At the rear of a Ø15 motor this part carries the shaft's bearing and the screws of a thrust spring. The datum is the outer face of the steel can, to which it is joined for good; angles are seen from the rear, counter-clockwise from the right-hand half of a level line through the axis. The can's 0.5 mm floor has five notches, 1.44 mm wide and centred 5.7 mm from the axis, at -40° and every 72°.

The complete rotor, Ø7.6, is put in through this part. Afterwards a bearing with a flange of Ø8.84 × 0.9 mm and a Ø7.6 body is pressed in with about 300 N; its outer face must end 0.1 mm below this part's. Two M1.2 × 1.5 screws, 11.6 mm apart on the level line, hold a 0.3 mm spring against it. Its push is 6 N. Make 30,000 a year, up to 2 mm thick.

The plate is joined to a steel can, so it is steel too and can be laser welded. It is blanked to Ø15. A thickness of 1.4 mm takes the 1.2 mm of each screw that passes the spring, a full diameter of thread.

The Ø7.9 hole lets the Ø7.6 rotor through. Behind it a Ø8.8 seat, 1 mm deep, grips the bearing's flange and leaves a step 0.4 mm thick as its stop. If all 300 N lands there, the step shears with 300 / (π × 8.8 × 0.4) = 27 MPa. The seat is bored in one chucking, since a stamped one would not be round enough for the press fit.

Three Ø1.4 pegs, half-sheared 0.4 mm out of the sheet, enter notches of the can and centre the plate without loose dowels. They use the notches at -40°, 104° and -112°; the one at 176° would fall on a screw hole.

The part in FreeCAD (millimetres):

```python
"""End plate."""

import FreeCAD as App
import Part
from FreeCAD import Vector

LEAD_IN = 0.2
MOTOR_D = 15
STATOR_TURN = 5
CLAWS = 5
STEP_ANGLE = 360 / (4 * CLAWS)
CAN_CLAW_ANGLE = STEP_ANGLE / 2
KEY_D, KEY_R = 1.4, 5.7  # a peg's diameter and its distance from the axis; the can's notches lie midway between its five pole claws
KEY_ANGLES = [CAN_CLAW_ANGLE + (k + 0.5) * 360 / CLAWS for k in range(CLAWS)]
PEG_H, PEG_KEYS = 0.4, (0, 1, 3)  # half-sheared from the end plate
END_PLATE_T = 1.4
ROTOR_PASS_D = 7.9
REAR_BUSH_D, REAR_BUSH_T = 8.8, 0.9  # its flange is pressed down on the step in the end plate
REAR_RECESS = 0.1
COVER_SPACING = 11.6
COVER_THREAD = 1.2
COVER_HOLES = [Vector(-COVER_SPACING / 2, 0, 0), Vector(COVER_SPACING / 2, 0, 0)]
PEG_PLACES = [
    App.Rotation(Vector(0, 0, 1), STATOR_TURN - KEY_ANGLES[k]).multVec(Vector(KEY_R, 0, 0))
    for k in PEG_KEYS
]


def half_shear(shape, place, diameter, height, sheet):
    """A peg pushed out of a sheet's underside, and the pit that it leaves on top."""
    peg = Part.makeCylinder(diameter / 2, height, place - Vector(0, 0, height))
    pit = Part.makeCylinder(diameter / 2, height, place + Vector(0, 0, sheet - height))
    return shape.fuse(peg).cut(pit)


plate = Part.makeCylinder(MOTOR_D / 2, END_PLATE_T)
plate = plate.cut(Part.makeCylinder(ROTOR_PASS_D / 2, END_PLATE_T))

# stepped seat for the rear bush
seat_depth = REAR_RECESS + REAR_BUSH_T
plate = plate.cut(Part.makeCylinder(REAR_BUSH_D / 2, seat_depth, Vector(0, 0, END_PLATE_T - seat_depth)))
plate = plate.cut(
    Part.makeCone(REAR_BUSH_D / 2, REAR_BUSH_D / 2 + LEAD_IN, LEAD_IN, Vector(0, 0, END_PLATE_T - LEAD_IN))
)

for place in COVER_HOLES:
    plate = plate.cut(Part.makeCylinder(COVER_THREAD / 2, END_PLATE_T, place))
for place in PEG_PLACES:
    plate = half_shear(plate, place, KEY_D, PEG_H, END_PLATE_T)

result = plate.removeSplitter()
Part.show(result)
```
